Close the open ends of the skid tubes on our drone. The tube is 16 mm outside and 14 mm inside, cut square. A foam foot, 32 mm across, is pushed over it and ends level with the tube's end. Your part must also keep that foot from creeping off when the skid drags through grass.

It goes in by thumb and must stay in through landings and vibration, yet come out by hand when the foot is changed. Nothing else lies within the first 100 mm of the bore. Grit and wet grass are normal. Since the skid's end may strike a wall or a shin, it should be soft.

Quantity: 2,000 a year, four per aircraft.

Soft and barbed: that points to an injection-moulded plug in TPE.

The head is 18.5 mm across and 2 mm thick. It overlaps the 16 mm tube by 1.25 mm all round, which is enough to stop the foot's inner edge. The shank is 14 mm, the size of the bore, and 12 mm long. Three barbs stand 0.3 mm proud of it. Their long slopes face the tip and their steep sides the head, so the plug goes in more easily than it comes out.

The shank is hollow with a wall of about 2 mm, so it gives as the barbs enter and can be pulled by hand. Its tip tapers to 12.8 mm to find the bore. The mould parts under the head, and the soft barbs are stripped from it without slides.

The model, in OpenSCAD:

```openscad
// Skid plug.

$fn = 96;

skid_bore = 14;
plug_d = 18.5;
plug_head = 2;
plug_l = 12;
plug_barbs = 3;
plug_barb_pitch = 3;
plug_bite = 0.3;

module skid_plug() {
    r = skid_bore / 2;
    barbs = [
        for (i = [0 : plug_barbs - 1], b = [[0, 0], [plug_bite, 0.5], [0, 2.5]])
            [r + b[0], -1.5 - i * plug_barb_pitch - b[1]]
    ];
    rotate_extrude()
        polygon(concat(
            [
                [0, plug_head],
                [plug_d / 2 - 0.8, plug_head],
                [plug_d / 2, plug_head - 0.8],
                [plug_d / 2, 0],
                [r, 0]
            ],
            barbs,
            [
                [r - 0.6, -plug_l],
                [r - 2, -plug_l],
                [r - 2.2, 0],
                [0, 0]
            ]
        ));
}

skid_plug();
```
